Lower half of the watertight box in a pool-cleaning robot; 1,500 a year. It works 7 m down, under 0.069 MPa, in chlorinated water.

Millimetres: x across, y forward, z above the pool floor.

- Chassis: floor at z 26, ribs up to z 32, holes for screws from below at x ±132, y −78 and 8. Side walls at x ±182.
- Cover: underside at z 118.1, sealed by a 4 mm rubber cord.
- Gearmotors: along x at y 56.1, z 71; gearheads 52 square, faces at x ±139. Their brackets need screws at x ±120, y 23.6 and 88.6, z 100.5.
- Seal housings: 33.9 across, with a 39 mm flange from x ±160 to ±162.5, on the motor axes. They go in from outside, and an O-ring round each, at x ±156.6, seals it in its bore.
- Circuit board: 200 × 100, underside at z 47, screws at x ±94, y −80 and 8.
- Cable socket: M20 through the rear wall, x −118, z 88.

The walls must stay stiff and tight under water, so I choose PBT-GF30: glass makes it stiff, and PBT takes up little water. It is injection moulded with 4.5 mm walls and 1° of draft.

A bare floor spanning 188 mm would sag about 2.5 mm at full depth. Ribs 6 mm high cross it both ways, and two cross-shaped pillars prop floor and cover apart.

The rim carries a groove 5 mm wide, with its floor 3.1 mm below the cover. That squeezes the cord by 22%. Nineteen screws stand outside the groove, so none of their holes can leak inward. Two pegs locate the cover.

Each seal housing gets a 34 mm bore through a 41 mm boss, whose end at x ±160 is the seat of its flange. Water pressure pushes the flange onto its seat, and one screw beside it keeps it there. Ribs cradle the gearmotors, and tall posts, cored from below against sink marks, carry their brackets.

The part in build123d (millimetres):

```python
"""Motor box."""

import math
from build123d import *

DRAFT = 1
ROOT = 2
BOSS = 8.6
PILOT = 3.3
SMALL_BOSS = 7.2
SMALL_PILOT = 2.7
TUB_WALL = 4
FLOOR_Z = 22
BELT_PITCH = 9.8
BELT_SPAN = 27
AXLE_Y = BELT_PITCH * BELT_SPAN / 2
AXLE_Z = 71
MODULE = 2
PINION_TEETH, RING_TEETH = 20, 56
MESH_ROOM = 0.2  # the pinion stands so much further off, for the scatter of the mouldings
MOTOR_Y = AXLE_Y - MODULE * (PINION_TEETH + RING_TEETH) / 2 - MESH_ROOM
BOX_HALF, BOX_YS, BOX_Z, BOX_RIM, BOX_WALL = 152, (-98, 102), 32, 115, 4.5
BOX_LID_Z = 118.1
BOX_SCREWS = [(x, -107.5) for x in (-135, -88, -42, 42, 88, 135)]  # the rear row leaves a gap in the middle for a round seat on top of the cover
BOX_SCREWS += [(x, 111.5) for x in (-135, -68, 0, 68, 135)] + [(x, y) for x in (-161.5, 161.5) for y in (-75, -25, 25, 90)]
BOX_FEET = [(x, y) for x in (-132, 132) for y in (-78, 8)]
GEARHEAD = 52
GEARHEAD_X = 139
HOUSING_SEAT = 160
HOUSING_FACE = 162.5
HOUSING_TO = 165.7
HOUSING_BORE = 34
HOUSING_FLANGE = 39
KEEPER_R = 22.5
BOX_PEGS = [(-102, -107.5), (102, 111.5)]
MOUNT_X = 120
MOUNT_PITCH = 65
MOUNT_HIGH = 29.5
PILLARS = [(-66, 22), (66, 22)]
BOARD_Y = -36
BOARD_Z = 47
BOARD_HOLES = [(x, y) for x in (-94, 94) for y in (-44, 44)]
SOCKET_X, SOCKET_Z = -118, 88
MOTOR_PLUG_Y = 40
SIDE = Plane.YZ  # sketched in y and z, extruded along x
CUT = Mode.SUBTRACT


def slope(degrees):
    return math.tan(math.radians(degrees))


def rect(width, height, radius=0, at=(0, 0)):
    return [(at[0] + i * width / 2, at[1] + j * height / 2, radius) for i, j in ((-1, -1), (1, -1), (1, 1), (-1, 1))]


def span(u0, u1, v0, v1, radius=0):
    return rect(abs(u1 - u0), abs(v1 - v0), radius, ((u0 + u1) / 2, (v0 + v1) / 2))


def moved_in(points, inset):
    """Each corner of a closed polygon after its sides have moved in, with its two directions and its turn (positive if convex)."""
    hand = math.copysign(1, sum(a.cross(b).Z for a, b in zip(points, points[1:] + points[:1])))
    for before, point, after in zip(points[-1:] + points[:-1], points, points[1:] + points[:1]):
        a, b = (point - before).normalized(), (after - point).normalized()
        yield point + Vector(-a.Y - b.Y, a.X + b.X) * (hand * inset / (1 + a.dot(b))), a, b, hand * math.atan2(a.cross(b).Z, a.dot(b))


def outline(corners, inset=0.0):
    """A closed wire through corners (u, v) or (u, v, radius), moved in by inset."""
    rounds = []
    for corner, (point, a, b, turn) in zip(corners, moved_in([Vector(c[0], c[1]) for c in corners], inset)):
        radius = max(corner[2] - inset * math.copysign(1, turn), 0.3) if corner[2:] and corner[2] else 0
        reach = radius * math.tan(abs(turn) / 2)
        rounds.append((point - a * reach, a, point + b * reach))
    edges = []
    for (start, way, end), (following, _, _) in zip(rounds, rounds[1:] + rounds[:1]):
        if (end - start).length > 1e-6:
            edges.append(Edge.make_tangent_arc(start, way, end))
        if (following - end).length > 1e-6:
            edges.append(Edge.make_line(end, following))
    return Wire(edges)


def prism(corners, z0, z1, draft=0.0, inset=0.0, on=Plane.XY):
    """An outline extruded from z0 to z1; its sides lean in by draft on the way."""
    foot = on.offset(z0) * outline(corners, inset)
    if not draft:
        return Solid.extrude(Face(foot), on.z_dir * (z1 - z0))
    return Solid.make_loft([foot, on.offset(z1) * outline(corners, inset + abs(z1 - z0) * slope(draft))], ruled=True)


def turned(profile, at=(0, 0), on=Plane.XY):
    """A profile of corners (r, z) revolved about the normal of a plane."""
    return (on.location * Pos(*at)) * Solid.revolve(Face(Plane.XZ * outline(profile)), 360, Axis.Z)


def post(d, z0, z1, at=(0, 0), draft=0.0, on=Plane.XY):
    """A round boss or hole: d across at z0, narrowing by draft toward z1."""
    return turned([(0, z0), (d / 2, z0), (d / 2 - abs(z1 - z0) * slope(draft), z1), (0, z1)], at, on)


def pilot(mouth, floor, at=(0, 0), on=Plane.XY, d=PILOT):
    """The cored hole of a thread-forming screw."""
    return post(d + 0.05, mouth, floor, at, 0.55, on)


def rib(a, b, tip, root, width=2.0, on=Plane.XY):
    """A rib from a to b, width thick at its tip and thicker toward its root."""
    along = (Vector(*b) - Vector(*a)).normalized()
    across = Vector(-along.Y, along.X) * width / 2
    return prism([(p.X, p.Y) for p in (Vector(*a) - across, Vector(*b) - across, Vector(*b) + across, Vector(*a) + across)], tip, root, -0.6, on=on)


def seat(d, floor, mouth, at=(0, 0), lead=0.6, on=Plane.XY):
    """A bore with a lead-in at its mouth."""
    way = math.copysign(1, mouth - floor)
    return turned([(0, floor), (d / 2, floor), (d / 2, mouth - way * lead), (d / 2 + lead * slope(30), mouth), (0, mouth)], at, on)


def mirrored(shapes):
    """The shapes and their mirror images on the other side of the robot."""
    return [*shapes, *(shape.mirror(Plane.YZ) for shape in shapes)]


def creases(solid, inward=True):
    """The sharp edges of a solid: those of its inside corners, or of its outside ones."""
    normals = {}
    for face in solid.faces():
        for edge in face.edges():
            normals.setdefault(edge, []).append(face.normal_at(edge @ 0.5))
    return [edge for edge, (a, *b) in normals.items() if b and a.get_angle(b[0]) > 25 and solid.is_inside(edge @ 0.5 + (a - b[0]).normalized() * 0.1) == inward]


def eased(room, radius, floor):
    """A room that is to be cut out, with the edges of its floor rounded; floor is the way in which that lies."""
    return room.fillet(radius, room.faces().sort_by(Axis((0, 0, 0), floor))[-1].edges())


def box_edge():
    return span(-BOX_HALF, BOX_HALF, *BOX_YS, 12)


def box_body(inset=0.0):
    return prism(box_edge(), BOX_RIM, BOX_Z + inset, DRAFT, inset)


def band(inner, outer, z0, z1):
    """A band round the box's rim, between two insets."""
    return prism(box_edge(), z0, z1, inset=outer).cut(prism(box_edge(), z0, z1, inset=inner))


MOUNT_SCREWS = [(s * MOUNT_X, MOTOR_Y + t * MOUNT_PITCH / 2) for s in (-1, 1) for t in (-1, 1)]
BOARD_SCREWS = [(x, BOARD_Y + y) for x, y in BOARD_HOLES]
MOUNT_Z = AXLE_Z + MOUNT_HIGH
KEEPER = (MOTOR_Y, AXLE_Z + KEEPER_R)
SOCKET_Y = BOX_YS[0] + (BOX_RIM - SOCKET_Z) * slope(DRAFT)
SOCKET = Plane(origin=(SOCKET_X, SOCKET_Y, SOCKET_Z), x_dir=(1, 0, 0), z_dir=(0, -1, -slope(DRAFT)))
CORD_AT = -0.6  # inset of the sealing cord from the box's wall

floor, shaft = BOX_Z + BOX_WALL, (MOTOR_Y, AXLE_Z)
with BuildPart() as box:
    add([box_body(), prism(box_edge(), BOX_RIM, BOX_RIM - 3.5, inset=-15)])
    add(Solid.make_loft([Pos(0, 0, BOX_RIM - 3.5) * outline(box_edge(), -15), Pos(0, 0, BOX_RIM - 4) * outline(box_edge(), 1)], ruled=True))
    fillet(creases(box.solid()), ROOT)
    add(mirrored([post(HOUSING_BORE + 7, HOUSING_SEAT, BOX_HALF - 3, shaft, -DRAFT, SIDE), post(BOSS, HOUSING_FACE, BOX_HALF - 3, KEEPER, -DRAFT, SIDE)]))
    add(eased(box_body(BOX_WALL), ROOT, (0, 0, -1)), mode=CUT)
    add([band(CORD_AT + 4.6, CORD_AT + 2.5, BOX_RIM, BOX_LID_Z), band(CORD_AT - 2.5, CORD_AT - 4.6, BOX_RIM, BOX_LID_Z)])  # groove of the sealing cord
    add([post(BOSS + 0.4, BOX_LID_Z, BOX_RIM - 12, at, 0.6) for at in BOX_SCREWS] + [post(BOSS + 0.4, BOX_Z + 1, FLOOR_Z + TUB_WALL, at, DRAFT) for at in BOX_FEET])
    add([post(BOSS, floor + 6, floor - 1, at, -DRAFT) for at in BOX_FEET] + [post(SMALL_BOSS, BOARD_Z, floor - 1, at, -DRAFT) for at in BOARD_SCREWS])
    add([turned([(0, BOX_RIM), (2.5, BOX_RIM), (2.44, BOX_LID_Z + 5), (1.7, BOX_LID_Z + 6.5), (0, BOX_LID_Z + 6.5)], at) for at in BOX_PEGS])  # pegs that locate the cover
    add(post(4, BOARD_Z, floor - 1, (0, BOARD_Y + MOTOR_PLUG_Y), -DRAFT))  # backs the board at the pumps' plugs
    add([post(BOSS, MOUNT_Z, floor - 1, at, -0.6) for at in MOUNT_SCREWS])
    add([rib((x - u, y - v), (x + u, y + v), BOX_LID_Z, floor - 1, 2.4) for x, y in PILLARS for u, v in ((6, 0), (0, 5))])  # prop floor and cover apart under water
    add(mirrored([rib((x, MOTOR_Y - 31), (x, MOTOR_Y + 31), AXLE_Z - 14, floor - 1, 2.6) for x in (MOUNT_X - 16, MOUNT_X + 14)]))  # cradles
    add([rib((-149, y), (149, y), floor + 6, floor - 1, 2.4) for y in (-64, -34, -6, 22, 56)] + [rib((x, -95), (x, 99), floor + 6, floor - 1, 2.4) for x in (-81.5, 81.5)])  # the floor bears 7 m of water
    holes = [prism(rect(GEARHEAD + 0.6, GEARHEAD + 0.6, 0, (MOTOR_Y, AXLE_Z)), -GEARHEAD_X, GEARHEAD_X, on=SIDE)]
    holes += mirrored([seat(HOUSING_BORE, GEARHEAD_X, HOUSING_SEAT, shaft, 1, SIDE), post(HOUSING_FLANGE + 0.3, HOUSING_SEAT, HOUSING_TO, shaft, on=SIDE), pilot(HOUSING_FACE, HOUSING_FACE - 13.5, KEEPER, SIDE)])
    holes += [pilot(BOX_LID_Z, BOX_RIM - 13, at) for at in BOX_SCREWS] + [pilot(FLOOR_Z + TUB_WALL, floor + 3, at) for at in BOX_FEET] + [pilot(BOARD_Z, floor - 1.7, at, d=SMALL_PILOT) for at in BOARD_SCREWS]
    holes += [pilot(MOUNT_Z, MOUNT_Z - 16, at) for at in MOUNT_SCREWS] + [post(5.6, BOX_Z, MOUNT_Z - 19, at, 0.6) for at in MOUNT_SCREWS] + [post(20.3, -6, 2, on=SOCKET)]
    add(holes, mode=CUT)

result = box.part
```
